Needed 5,000 times a year, this cover encloses a desk robot and takes a 50 N hand on its top. From the table under the robot's centre (x right, y forward), it stands at z 3.6 on a plate 45 mm square with 3.5 mm corners, a lip 41.7 mm across and 0.3 mm pads round four M1.6 screws at x, y ±19.5, which reach z 7.8; inside are a 41 mm wide board, top at z 16.2, supported over the wheels at (±20, ±11), and a 33.7 × 31.5 mm screen centred at x 1.45, face at z 36.7, below a 37.6 mm square lens and film, together 1.05 mm thick. The rear shows a USB-C socket (z 17.85, mouth at y −21.3) on a tongue of the board 10.8 mm wide that reaches y −21.1, two 8.5 × 3.8 mm buttons at x ±11.5, z 17.85, each glued to the wall 12 to 16 mm above its middle, and lamps at x ±3, z 14.7; the front shows a 13.1 × 4.1 mm connector at z 18.25, y 21.3.

A visible box with openings on three faces is moulded in ABS: the core forms the room, and one slide each draws the rear and front openings. The walls are 1.5 mm thick and lean 0.75° for release.

Four ribs run from the ceiling to the board over the wheels, so what a flat hand's 50 N puts on the cover goes down at up to 12.5 N each. Their tips are thin enough to crush to fit. The ribs don't keep the lens off the screen, though. Spread over the 45 mm top, 50 N is 0.025 MPa, which bends the 0.8 mm acrylic lens over its 34 × 31.8 mm opening by about 0.2 mm if its edges are held fast and 0.8 mm if they are free; the screen lies 0.5 mm below, so the lens may touch it. Press a first robot with 50 N over the whole lens: if the picture is marked, make the lens of toughened glass in the same size, which bends less than 0.05 mm.

The corner columns are bored 2.6 mm for brass inserts, since the cover will be opened for repairs, and cored up to the ceiling to avoid thick plastic.

The lens recess is 37.9 mm square and 1.05 mm deep, so the lens lies flush. Below it the screen rises into an opening with 0.15 mm play, which centres it. The wall thins to 0.9 mm at the USB socket and 0.95 mm at the connector, so that it slides down over both. A short rib places each button.

CAD program (CadQuery, mm):

```python
"""Shell."""

import math
import cadquery as cq

WIDTH = 45
HEIGHT = 38
SEAM = 3.6  # top of the base plate
CORNER_R = 3.5
TOP_R = 3
WALL = 1.5
WALL_DRAFT = 0.75
RIB_DRAFT = 0.5
LEAD_IN = 0.3
ROOM = WIDTH / 2 - WALL  # half the room inside, at the seam
PROP_X, PROP_Y, PROP_T = 19, 11.3, 1  # ribs in the shell
NOTCH_W, NOTCH_H = 8.9, 0.8  # pry notch in the rear seam
CASE_SCREW = 39 / 2
INSERT_D = 2.6
INSERT_L = 4
COLUMN_R, COLUMN_SLIT = 2.25, 1  # the columns are cored to the ceiling; the slit ties each long core pin to the core
PAD_H = 0.3
LENS, LENS_R, LENS_T = 37.6, 0.9, 0.8
LENS_PLAY = 0.15
MASK_T = 0.25
PANEL_L = 33.7
PANEL_W = 31.5
PANEL_X = 1.45
PANEL_PLAY = 0.15
LEDGE_Z = HEIGHT - LENS_T - MASK_T
CEILING = LEDGE_Z - 1.25
BOARD_T = 1.2
BOARD_Z = 15
BOARD_TOP = BOARD_Z + BOARD_T
TONGUE_W = 10.8
PORT_Z = BOARD_TOP + 1.65
USB_HOLE, USB_WALL = (9.3, 3.3, 1.2), 0.9
USB_H = 3.3
LAMP_X = 3
LAMP_Z = BOARD_Z - 0.3
LAMP_HOLE = 1
BUTTON_X = 11.5
CAP_W = 8.5
CAP_H = 3.8
CAP_R = 1.1
CAP_PLAY = 0.15
CAP_FLANGE_T = 1
LEAF_ROOT = 12
FOOT_H = 4
FOOT_RIB = 0.9
LEAN = math.radians(WALL_DRAFT)
CAP_FLANGE_Y = (PORT_Z - SEAM) * math.tan(LEAN) - ROOM
CAP_BACK = CAP_FLANGE_Y + CAP_FLANGE_T
DOCK_W = 13.1
DOCK_H = 4.1
DOCK_Z = BOARD_TOP + DOCK_H / 2
DOCK_PLAY, DOCK_WALL = 0.1, 0.95
SIDES = (1, -1)
QUARTERS = [(sx, sy) for sx in SIDES for sy in SIDES]


def level(x, y, z, up=True):
    return cq.Workplane(cq.Plane((x, y, z), (1, 0, 0), (0, 0, 1 if up else -1)))


def rounded(w, h, r):
    return cq.Sketch().rect(w, h).vertices().fillet(r).reset()


def block(x0, x1, y0, y1, z0, z1, draft=0, r=0):
    """A rectangle drawn at z0 and extruded to z1, narrowing by its draft."""
    w, h = abs(x1 - x0), abs(y1 - y0)
    plane = level((x0 + x1) / 2, (y0 + y1) / 2, z0, z1 > z0)
    outline = plane.placeSketch(rounded(w, h, r)) if r else plane.rect(w, h)
    return outline.extrude(abs(z1 - z0), taper=draft)


def rod(plane, d, length, draft=0):
    """A circle drawn on the plane and extruded."""
    return plane.circle(d / 2).extrude(length, taper=draft)


def shell_room():
    """The room in the shell, between its four hollow screw columns."""
    room = block(-ROOM, ROOM, -ROOM, ROOM, SEAM, CEILING, WALL_DRAFT).edges(">Z").fillet(WALL / 2)
    seat, slope = SEAM + PAD_H + INSERT_L + 0.5, math.tan(math.radians(RIB_DRAFT))
    r, slit = COLUMN_R + (CEILING - SEAM) * slope, COLUMN_SLIT + 2 * (CEILING - SEAM) * slope
    for sx, sy in QUARTERS:
        x, y = sx * CASE_SCREW, sy * CASE_SCREW
        room = (
            room.cut(block(x - sx * r, sx * WIDTH, y - sy * r, sy * WIDTH, CEILING, SEAM, RIB_DRAFT, r))
            .union(rod(level(x, y, SEAM), INSERT_D, seat - SEAM))
            .union(rod(level(x, y, seat), INSERT_D, CEILING - WALL / 2 - seat, RIB_DRAFT))
            .union(
                level(x - sx * r / 2, y - sy * r / 2, SEAM)
                .transformed(rotate=(0, 0, 45 * sx * sy))
                .rect(r * math.sqrt(2), slit)
                .extrude(CEILING - WALL / 2 - SEAM, taper=RIB_DRAFT)
            )
        )
        # A rib over each axle takes a push on the top through the board and its support to the wheel; its tip crushes to fit
        room = room.cut(block(sx * PROP_X, sx * WIDTH, sy * PROP_Y - PROP_T / 2, sy * PROP_Y + PROP_T / 2, CEILING, BOARD_TOP, RIB_DRAFT))
    # A short rib places each cap's foot
    for s in SIDES:
        room = room.cut(block(s * BUTTON_X - FOOT_RIB / 2, s * BUTTON_X + FOOT_RIB / 2, -WIDTH, CAP_BACK + 0.2, CEILING, PORT_Z + LEAF_ROOT + FOOT_H / 2, RIB_DRAFT))
    # Channels let the walls slide down over the USB socket and the module connector
    room = room.union(block(-TONGUE_W / 2 - 0.5, TONGUE_W / 2 + 0.5, 2 - ROOM, USB_WALL - WIDTH / 2, SEAM, PORT_Z + USB_H / 2 + 0.4, WALL_DRAFT, 0.4))
    return room.union(block(-DOCK_W / 2 - 0.5, DOCK_W / 2 + 0.5, ROOM - 2, WIDTH / 2 - DOCK_WALL, SEAM, DOCK_Z + DOCK_H / 2 + 0.4, WALL_DRAFT, 0.4))


def panel_opening():
    """The screen rises into this opening as the shell comes down, and is centred by it."""
    x0, x1, y = PANEL_X - PANEL_L / 2 - PANEL_PLAY, PANEL_X + PANEL_L / 2 + PANEL_PLAY, PANEL_W / 2 + PANEL_PLAY
    return block(x0, x1, -y, y, CEILING, LEDGE_Z).union(
        block(x0 - LEAD_IN, x1 + LEAD_IN, -y - LEAD_IN, y + LEAD_IN, CEILING, CEILING + LEAD_IN, 45)
    )


def rear_openings():
    return (
        cq.Workplane("XZ")
        .pushPoints([(0, PORT_Z)])
        .placeSketch(rounded(*USB_HOLE))
        .extrude(WIDTH)
        .pushPoints([(s * BUTTON_X, PORT_Z) for s in SIDES])
        .placeSketch(rounded(CAP_W + 2 * CAP_PLAY, CAP_H + 2 * CAP_PLAY, CAP_R + CAP_PLAY))
        .extrude(WIDTH)
        .pushPoints([(s * LAMP_X, LAMP_Z) for s in SIDES])
        .circle(LAMP_HOLE / 2)
        .extrude(WIDTH)
    )


def front_opening():
    return (
        cq.Workplane("XZ")
        .center(0, DOCK_Z)
        .slot2D(DOCK_W + 2 * DOCK_PLAY, DOCK_H + 2 * DOCK_PLAY)
        .extrude(-WIDTH)
    )


recess = LENS / 2 + LENS_PLAY
notch = (
    cq.Workplane("XZ")
    .polyline([
        (-NOTCH_W / 2, SEAM),
        (NOTCH_W / 2, SEAM),
        (NOTCH_W / 2 - NOTCH_H, SEAM + NOTCH_H),
        (-NOTCH_W / 2 + NOTCH_H, SEAM + NOTCH_H),
    ])
    .close()
    .extrude(WIDTH)
)
shell = (
    block(-WIDTH / 2, WIDTH / 2, -WIDTH / 2, WIDTH / 2, SEAM, HEIGHT, WALL_DRAFT, CORNER_R)
    .edges(">Z")
    .fillet(TOP_R)
    .cut(shell_room())
    .cut(panel_opening())
    .cut(block(-recess, recess, -recess, recess, LEDGE_Z, HEIGHT, r=LENS_R + LENS_PLAY))
    .cut(rear_openings())
    .cut(front_opening())
    .cut(notch)
)
for sx, sy in QUARTERS:
    x, y = sx * CASE_SCREW, sy * CASE_SCREW
    shell = shell.cut(rod(level(x, y, SEAM), 2 * COLUMN_R + 0.1, PAD_H))
    shell = shell.cut(rod(level(x, y, SEAM + PAD_H), INSERT_D + 0.4, 0.2, 45))

result = shell
```
